The robot's head is two 20 mm cubes side by side, and each gets a large round white eye on its front. Please design that eye, 40,000 a year.

With the middle of the cube's face as datum, the eye plugs into a socket at (5, 5), 7 mm square and deep enough for an 8 mm stud. The neighbouring eye's centre is 20 mm away, so the two mustn't touch.

A black ABS pupil, 12.8 mm across, sits in the middle of the front. It has a 2 mm peg at its back, whose end is upset to a head 3.6 mm wide and 0.8 mm thick. That head must not touch the cube. Nothing limits the eye forwards. Children pull it off by its edge and push it back on.

To pull by its edge, fingers need a gap behind it. The disc, 19.8 mm across, therefore stands on a 16 mm foot that holds it 1.4 mm off the cube. The diameter leaves 0.2 mm between two eyes.

ABS, moulded, gives the stud the toughness and close fit it needs. Being square, one stud also stops the eye from turning. It sits at (5, 5), so its outer corner reaches 11.8 mm from the centre, beyond the disc's edge at 9.9 mm. A square pad behind the disc carries that corner.

The pupil lies in a 13 mm seat, 1 mm deep. Its peg passes a 2.2 mm hole through 1.2 mm of plastic, and the upset end hides in a well 4 mm wide and 1.4 mm deep, clear of the cube. The front edge is rounded to 1 mm.

The part in CadQuery (millimetres):

```python
"""Eye."""

import math
import cadquery as cq

CELL = 10  # one socket to a cell
BLOCK = 2 * CELL
UNDER = 0.1  # bodies stay under the pitch, so that stacks don't bind
WALL = 1.5
EDGE = 0.3
SOCKET = CELL - 2 * WALL
TIGHT = 0.02  # interference of studs: blocks and plugs pull apart by hand
STUD = SOCKET + TIGHT
STUD_LENGTH = 8
STUD_HOLLOW = 4.5
STUD_CORNER = 0.6
LEAD_IN = 0.4
DRAFT = 0.5  # studs and sockets share it, and so grip along their whole length
PLAY = 0.2  # running fits, on the diameter
Q = CELL / 2  # from a block's middle to a socket's
EYE_D, EYE_THICK, EYE_EDGE = BLOCK - 2 * UNDER, 3.6, 1
EYE_FOOT_D, EYE_FOOT = 16, 1.4  # the disc stands off the head
PUPIL_D = 13
PUPIL_SEAT = 1
PEG_D = 2
PEG_WELL_D = 4
PEG_WELL = 1.4

outline = cq.Sketch().rect(STUD, STUD).vertices().fillet(STUD_CORNER).reset()


def stud():
    """The hollow square stud, standing on z = 0."""
    floor = STUD_HOLLOW - 2 * STUD_LENGTH * math.tan(math.radians(DRAFT))
    hollow = (
        cq.Workplane("XY")
        .rect(floor, floor)
        .workplane(offset=STUD_LENGTH)
        .rect(STUD_HOLLOW, STUD_HOLLOW)
        .loft(ruled=True)
    )
    return (
        cq.Workplane("XY")
        .placeSketch(outline)
        .extrude(STUD_LENGTH, taper=DRAFT)
        .faces(">Z")
        .edges()
        .chamfer(LEAD_IN)
        .cut(hollow)
    )


part = (
    cq.Workplane("XY", origin=(0, 0, EYE_FOOT))
    .circle(EYE_D / 2)
    .extrude(EYE_THICK - EYE_FOOT)
    .faces(">Z")
    .edges()
    .fillet(EYE_EDGE)
    .faces("<Z")
    .workplane(origin=(0, 0, 0))
    .circle(EYE_FOOT_D / 2)
    .extrude(EYE_FOOT)
    .faces(">Z")
    .workplane(origin=(0, 0, 0))
    .hole(PUPIL_D, PUPIL_SEAT)
    .faces("<Z")
    .workplane(origin=(0, 0, 0))
    .cboreHole(PEG_D + PLAY, PEG_WELL_D, PEG_WELL)
)

# pad over the stud's outer corner
pad = (
    cq.Workplane("XY", origin=(Q, Q, 0))
    .placeSketch(outline)
    .extrude(EYE_THICK - EYE_EDGE - EDGE)
)

result = part.union(pad).union(
    stud().rotate((0, 0, 0), (1, 0, 0), 180).translate((Q, Q, 0))
)
```
